A hand lever closes a work clamp by turning 90° about a steel cross-nut, 15.8 mm in diameter and 24 mm long, through which an M10 bolt runs. The lever is made as two halves that meet in the plane of the bolt; this is one of them. Sizes are from the nut's axis and that plane. The lever must drive a flat washer at least 2 mm along the bolt against 2,400 N, half of it on this piece, and then stay shut. The bolt's free end stands up to 34 mm past the axis and should be covered, and the bolt should stop the lever at both ends of its swing. Ribs on the washer leave 18.2 mm on this side of the plane. A hand pulls with up to 150 N. We need 5,000 a year.

Nut and bolt need a closed cavity, which no single moulding core could leave. Split at the bolt's plane, each half draws straight out. I mould it in glass-filled nylon.

The cam's faces lie 10.5 and 13 mm from the axis, so it drives 2.5 mm. The shut face is a flat just past the highest point, which holds it closed. The nut's bore is 16.2 mm. Its bearing pressure is 1,200 / (15.8 × 6.65) = 11 MPa.

A quarter-round fin, 9 mm thick, covers the bolt's end through the whole swing. Its inside walls lie 5.05 mm from the axis and meet the bolt at 0 and 90°.

The blade reaches 96 mm, to keep the pull low, and narrows from 15.2 to 8 mm. It is 18 mm deep, with a waist for the fingers, and hollow to save material and avoid sink marks. Two 2 mm pegs locate the other half for ultrasonic welding. A flat seam would have no overlap to melt, and nylon won't weld soundly that way, so a lip 1.2 mm thick and 1.5 mm high runs along the inside of the blade and fin walls. It stands 0.2 mm back from their inside faces, clear of the bolt, and is broken at the pegs and about 2 mm short of the nut's bore, to keep melt out of it. I'm asking the other half's designer for a rebate with the same gaps, 1.1 mm wide from the inside faces, which the lip overlaps by 0.3 mm, and 1.8 mm deep, which leaves 0.3 mm for the melt.

CAD program (FreeCAD, mm):

```python
"""Lower lever half."""

import math

import FreeCAD as App
import Part
from FreeCAD import Vector

DRAFT = 1.5
BOLT_D = 10
CAM_OPEN, CAM_SHUT, CAM_H, BARREL_D, BARREL_L = 10.5, 13, 16, 16, 24
LEVER_L, LEVER_T, LEVER_H, FIN_H = 96, 15.2, 18, 9
LEVER_PINS = [(-7.3, 30), (LEVER_L - 2.5, 0)]
LIP_T, LIP_H, LIP_BACK = 1.2, 1.5, 0.2  # it overlaps the other half's rebate by 0.3, which melts

ORIGIN, Z = Vector(0, 0, 0), Vector(0, 0, 1)


def outline(corners, inset=0, z=0):
    """A convex wire from anticlockwise corners (x, y, radius), moved inwards by the inset."""
    bends = []
    for i, (x, y, r) in enumerate(corners):
        x0, y0, _ = corners[i - 1]
        x1, y1, _ = corners[(i + 1) % len(corners)]
        first = math.atan2(y - y0, x - x0) - math.pi / 2
        turn = (math.atan2(y1 - y, x1 - x) - math.pi / 2 - first) % (2 * math.pi)
        last, middle = first + turn, first + turn / 2
        depth = max(r, inset) / math.cos(turn / 2)
        centre = Vector(x - depth * math.cos(middle), y - depth * math.sin(middle), z)
        radius = max(r - inset, 0)
        start = centre + Vector(radius * math.cos(first), radius * math.sin(first), 0)
        end = centre + Vector(radius * math.cos(last), radius * math.sin(last), 0)
        arc = []
        if radius > 0:
            arc = [Part.makeCircle(radius, centre, Z, math.degrees(first), math.degrees(last))]
        bends.append((arc, start, end))
    edges = []
    for (arc, _, end), (_, start, _) in zip(bends, bends[1:] + bends[:1]):
        edges += arc + [Part.LineSegment(end, start).toShape()]
    return Part.Wire(edges)


def tapered(corners, height, taper, inset=0):
    """A drafted block that narrows upwards from z = 0."""
    top = inset + height * math.tan(math.radians(taper))
    return Part.makeLoft([outline(corners, inset), outline(corners, top, height)], True, True)


def tapered_disc(radius, height, taper, x=0, y=0):
    top = radius - height * math.tan(math.radians(taper))
    return Part.makeCone(radius, top, height, Vector(x, y, 0))


def tapered_fin(arc, bottom, height, taper):
    """A drafted block between the arc, the verticals through its ends and the bottom line."""
    circle = arc.toShape().Curve
    centre, radius = circle.Center, circle.Radius
    left, right = arc.EndPoint.x, arc.StartPoint.x
    top = centre.y + radius + 5
    block = tapered([(left, bottom, 0), (right, bottom, 0), (right, top, 0), (left, top, 0)], height, taper)
    return tapered_disc(radius, height, taper, centre.x, centre.y).common(block)


def round_top(shape, height, radius):
    edges = [e for e in shape.Edges if e.BoundBox.ZMin > height - 0.01]
    return shape.makeFillet(radius, edges)


def lever_waist(drop=0):
    waist = outline([(33, LEVER_H + 12, 0), (59, 8, 6), (85, LEVER_H + 12, 0)], z=-LEVER_T)
    solid = Part.Face(waist).extrude(Vector(0, 0, 2 * LEVER_T))
    return solid.rotated(ORIGIN, Vector(1, 0, 0), 90).translated(Vector(0, 0, -drop))


def hollow_edges():
    """The outlines, at the seam, of the hollows in the fin and in the blade."""
    r = BOLT_D / 2 + 0.05
    fin = Part.Arc(Vector(38.5, r, 0), Vector(20.5, 29.5, 0), Vector(-r, 35.5, 0))
    blade = [
        (11, -5, 0), (48, -5, 0), (LEVER_L - 5, -1.8, 0),
        (LEVER_L - 5, 1.8, 0), (48, 5, 0), (11, 5, 0),
    ]
    return fin, blade


def widened_hollows(offset, height):
    """Drafted blocks over both hollows, wider than them by the offset at z = 0."""
    r = BOLT_D / 2 + 0.05
    arc, blade = hollow_edges()
    sides = Part.makePolygon([arc.EndPoint, Vector(-r, -r, 0), Vector(38.5, -r, 0), arc.StartPoint])
    edge = Part.Wire([arc.toShape()] + sides.Edges)
    top = edge.makeOffset2D(offset - height * math.tan(math.radians(1)))
    fin = Part.makeLoft([edge.makeOffset2D(offset), top.translated(Vector(0, 0, height))], True, True)
    return fin.fuse(tapered(blade, height, 1, -offset))


def weld_lip():
    """It runs round the hollows, clear of the barrel nut and the pegs. Z rises from the seam."""
    lip = widened_hollows(LIP_BACK + LIP_T, LIP_H)
    core = widened_hollows(LIP_BACK, LIP_H + 1)
    lip = lip.cut(core.mirror(ORIGIN, Z).translated(Vector(0, 0, LIP_H + 0.5)))
    depth = LIP_H + 1
    nut = Part.makeCylinder(BARREL_D / 2 + 2, 2 * depth, Vector(0, 0, -depth))
    lip = lip.cut(nut)
    for x, y in LEVER_PINS:
        lip = lip.cut(Part.makeBox(7, 7, 2 * depth, Vector(x - 3.5, y - 3.5, -depth)))
    return lip


def lever_room():
    """Room for the barrel nut and for the bolt, which stops the lever at both ends. Z rises from the seam."""
    r = BOLT_D / 2 + 0.05
    fin, blade = hollow_edges()
    guard = tapered_fin(fin, -r, r + 0.3, 1)
    corner = tapered([(r - 24, r - 24, 1), (r, r - 24, 1), (r, r, 1), (r - 24, r, 1)], r + 0.3, 1)
    barrel = tapered_disc((BARREL_D + 0.2) / 2, BARREL_L / 2 + 0.3, 0.5)
    cored = tapered(blade, LEVER_H - 3, 1)
    return guard.fuse(corner).fuse(barrel).fuse(cored).cut(lever_waist(3.5))


half = LEVER_T / 2
blade = [
    (-10, -half, 7), (48, -half, 0), (LEVER_L, -4, 2.5),
    (LEVER_L, 4, 2.5), (48, half, 0), (-10, half, 7),
]
lever = round_top(tapered(blade, LEVER_H, 1), LEVER_H, 1.8).cut(lever_waist())

# its flat lies just past the highest point
cam = [
    (-CAM_OPEN, CAM_OPEN, CAM_OPEN - 1), (-CAM_OPEN, -CAM_SHUT, CAM_OPEN - 1), (5, -CAM_SHUT, 0),
    (12, -6, 0), (12, 6, 0), (6, CAM_OPEN, 0),
]
lever = lever.fuse(tapered(cam, CAM_H, 0.5))

guard = tapered_fin(Part.Arc(Vector(42, 6, 0), Vector(22, 32, 0), Vector(-9.5, 38.5, 0)), 0, FIN_H, 4)
lever = lever.fuse(round_top(guard, FIN_H, 1.2))

# shallow recess in the top of the fin: a ring with sloping walls, kept between the blade and 95 degrees
edge = LEVER_T / 2 + 1
slope = math.tan(math.radians(20))
lean = 1 / math.tan(math.radians(95))
wedge = tapered([(edge * lean, edge, 0), (40, edge, 0), (40, 40, 0), (40 * lean, 40, 0)], 1, 20)
wedge = wedge.mirror(ORIGIN, Z).translated(Vector(0, 0, FIN_H))
floor = Vector(0, 0, FIN_H - 1)
ring = Part.makeCone(28 - slope, 28, 1, floor).cut(Part.makeCone(13 + slope, 13, 1, floor))
recess = ring.common(wedge)
lever = lever.cut(recess).cut(lever_room())

# they locate the halves for welding
pins = [tapered_disc(2 / 2, 2, DRAFT, x, y) for x, y in LEVER_PINS]

result = lever.mirror(ORIGIN, Z).multiFuse(pins + [weld_lip()]).removeSplitter()
Part.show(result)
```
